Two parallel steel channels, 100 mm high, carry a sloping magazine. Their webs face each other 120 mm apart. Towards the free tail they need joining at two places, so that both share the load when someone leans on one of them with 1 kN; allow 500 N across at each joint.

At each place both webs have two 9 mm holes, one above the other, 22 mm above and below the channel's mid-height. M8 bolts come through from outside and reach 11 mm past the web. The gap between the channels is narrow, and nobody should have to hold anything loose in there. Keep within the channels' height. 40 pieces a year, for indoor use.

No nut is to be held between the webs, so the threads must be in the part itself. A solid bar tapped in its ends does this and sets the 120 mm spacing by its length.

I use 80 x 20 mm flat bar, standing upright. The 80 mm puts 14 mm of metal beyond each bolt and stays inside the 100 mm channel. The 20 mm leaves 6 mm of wall on each side of an M8 thread.

The load is small for that section: 500 N across 120 mm bends each end with 30 N m, which the two bolts take as 30,000/44 = 680 N each.

S235 bar is sawn square, since the ends are the seats. Each end gets two M8 threads 15 mm deep, so the bolts never bottom. The seats are masked for painting.

CAD program (OpenSCAD, mm):

```openscad
// Beam tie. The origin is its middle, at the channels' mid-height; z runs from web to web, and y is upright.

$fn = 96;

SIDES = [-1, 1];
BED_HALF = 100;
CHANNEL = [100, 40, 4];
BEAM_TIE = [20, 80, 2 * (BED_HALF - CHANNEL[1])];
BEAM_TIE_SCREWS = 44;
PITCH = 1.25;  // M8, ISO 261 coarse
eps = 0.01;

function tap_drill(d, pitch) = round(10 * (d - pitch + 0.001)) / 10;

// A blind thread up from the origin, drilled three pitches deeper; it ends in the drill's point.
module tapped(d, depth, pitch) {
    drill = tap_drill(d, pitch);
    drilled = depth + 3 * pitch;
    rotate_extrude()
        polygon([
            [0, -eps],
            [d / 2, -eps],
            [d / 2, depth],
            [drill / 2, depth],
            [drill / 2, drilled],
            [0, drilled + 0.3 * drill]
        ]);
}

difference() {
    cube(BEAM_TIE, center = true);
    for (a = SIDES, b = SIDES)
        translate([0, a * BEAM_TIE_SCREWS / 2, b * BEAM_TIE[2] / 2])
            rotate([b > 0 ? 180 : 0, 0, 0])
                tapped(8, 15, PITCH);
}
```
